This body holds the motor, rear bearing and brake of a robot joint in line with its gear, and passes the gear's 217 N m peak to the link; three per robot make 300 a year. From the gear's seat (z = 0, motor toward minus), the gear is 110 mm across with twelve M4 on a 102 mm circle; a 94 mm bearing plate lies at -3 to 0, a 70 mm stator at -27 to -9 with 5 mm windings beyond each end, and a 25 x 37 x 7 bearing at -40 to -33, under a retainer with three M3 on 43.5 mm, with up to 174 N of thrust. A 72 mm brake meets z = -43 with three M3 on 62 mm, one of them at the dowel's angle, and has a slot 37.5 degrees on from it (counter-clockwise, seen from the gear) for the motor's leads, which need a 6 mm hole at radius 30; the link's web meets z = -9 with a 78 mm bore, six M5 on 104 mm and a 4 mm dowel at radius 52, and a 115 mm shaft seal runs at -8 to -2.

Gear, stator, bearing and brake must share one axis, so their seats are turned in a single body. I choose 7075-T6 because all the screws thread into it, and turn its 115 mm rim smooth for the seal that runs on it. The rim is bare, so its wear must be tested.

The gear's torque never reaches the thin can. It enters the flange by twelve M4 and leaves it by six M5 beside them: 6 x 6 kN x 0.15 x 52 mm = 281 N m by friction, at an assumed preload, against 217. The M5 lie midway between M4, so all fit in one rim.

The can is 77.4 mm outside, which leaves 3.7 mm round the stator and passes the web's bore. The bearing rests on a 3 mm lip. Its seat is 6.8 mm deep for a 7 mm ring, so the retainer nips a ring of full width by 0.2 mm and holds the thrust both ways. A bearing of normal class may be 0.12 mm narrower, and would lie 0.02 mm loose in a seat 6.9 mm deep. At 6.8 mm, held within 0.03 mm, the seat lets the retainer nip every ring by at least 0.05 mm. A recess 1.5 mm deep centres the brake.

CAD program (OpenSCAD, mm):

```openscad
// Large motor housing.

$fn = 96;

WEB_T = 7;
SLIP = 0.02;
BOND = 0.04;
BREAK = 0.4;  // lead-in chamfer
DOWEL_D = 4;
DOWEL_SEAT = DOWEL_D - 0.02;  // the hole that holds it
BRAKE_ANGLES = [0, 120, 240];
LEAD_ANGLE = 37.5;
RETAINER_PCD = 43.5;
RETAINER_NIP = 0.2;  // on a ring of full width; one of normal class may be 0.12 narrower, so the seat's depth is held within 0.03
BRAKE_PILOT_H = 1.5;
GEAR_PILOT_H = 2;

// J1, J2 and J3: size 25 gear, motor 70 x 18.
gear_d = 110;
gear_pcd = 102;
count = 12;
thread = 4;
stator_d = 70;
stack = 18;
coil_h = 5;
rim = 2;
bearing = [25, 37, 7];  // bore, outside diameter, width
flange_d = 115;
flange_t = 9;
can_d = 78;
carrier_d = 94;
carrier_t = 3;
mount_pcd = 104;
mount_count = 6;
mount_thread = 5;
air = 1;
lip_d = 34.4;
lip_t = 3;
brake_d = 72;
brake_pcd = 62;
brake_thread = 3;
retainer_thread = 3;
lead_r = 30;
lead_d = 6;

// where the parts follow each other along the axis
z_front = -carrier_t;  // back of the sprung bearing
z_stack = z_front - air - coil_h - stack;
z_wall = z_stack - coil_h - air;
z_back = z_wall - bearing[2] - lip_t;

eps = 0.01;

// Angles on a bolt circle, half a pitch off the x axis.
function spread(count) = [for (k = [0 : count - 1]) (180 + 360 * k) / count];

function toward(p, q, distance) = p + (q - p) * distance / norm(q - p);

// (diameter, z) corners as (radius, z) points; a third number is that corner's chamfer.
function chamfered(profile) =
    let (n = len(profile), points = [for (p = profile) [p[0] / 2, p[1]]])
    [for (k = [0 : n - 1])
        each len(profile[k]) > 2
            ? [for (q = [points[(k + n - 1) % n], points[(k + 1) % n]]) toward(points[k], q, profile[k][2])]
            : [points[k]]];

// Revolves a closed profile of (diameter, z) about the z axis.
module turned(profile) {
    rotate_extrude($fn = 240)
        polygon(chamfered(profile));
}

// A pattern of like holes, going up through a wall from its back face at height z.
module holes(z, depth, d, pcd, angles) {
    for (a = angles)
        rotate([0, 0, a])
            translate([pcd / 2, 0, z - eps])
                cylinder(d = d, h = depth + 2 * eps);
}

// From the room for the rear end windings up to the carrier's recess.
coil_d = stator_d - 2 * rim + 1.4;
motor_bores = [
    [coil_d, z_stack],
    [stator_d + BOND, z_stack],
    [stator_d + BOND, -carrier_t, BREAK],
    [carrier_d, -carrier_t],
    [carrier_d, 0, BREAK],
    [gear_d + SLIP, 0],
];

// Its back has a recess that centres the brake.
seat = bearing[1];
can = can_d - 0.6;
brake = brake_d + SLIP;
pilot_end = -flange_t - WEB_T - 1;
z_rim = z_back - BRAKE_PILOT_H;
wall = z_wall - RETAINER_NIP;
housing_profile = [
    [gear_d + SLIP, GEAR_PILOT_H, BREAK],
    [flange_d, GEAR_PILOT_H, 0.8],
    [flange_d, -flange_t, BREAK],
    [can_d - SLIP, -flange_t],
    [can_d - SLIP, pilot_end],
    [can, pilot_end - 1],
    [can, z_rim, 0.6],
    [brake, z_rim, BREAK],
    [brake, z_back],
    [lip_d, z_back, BREAK],
    [lip_d, z_back + lip_t],
    [seat, z_back + lip_t],
    [seat, wall, BREAK],
    [coil_d, wall],
    each motor_bores,
];

module housing_holes() {
    wall_t = z_wall - z_back;

    // gear screws
    holes(-flange_t, flange_t, thread, gear_pcd, spread(count));
    // mount screws
    holes(-flange_t, flange_t, mount_thread, mount_pcd, spread(mount_count));
    // dowel
    holes(-flange_t, flange_t, DOWEL_SEAT, mount_pcd, [0]);
    // brake screws
    holes(z_back, wall_t, brake_thread, brake_pcd, BRAKE_ANGLES);
    // motor leads
    holes(z_back, wall_t, lead_d, 2 * lead_r, [LEAD_ANGLE]);
    // retainer screws
    holes(z_back, wall_t, retainer_thread, RETAINER_PCD, spread(3));
}

module motor_housing() {
    difference() {
        turned(housing_profile);
        housing_holes();
    }
}

motor_housing();
```
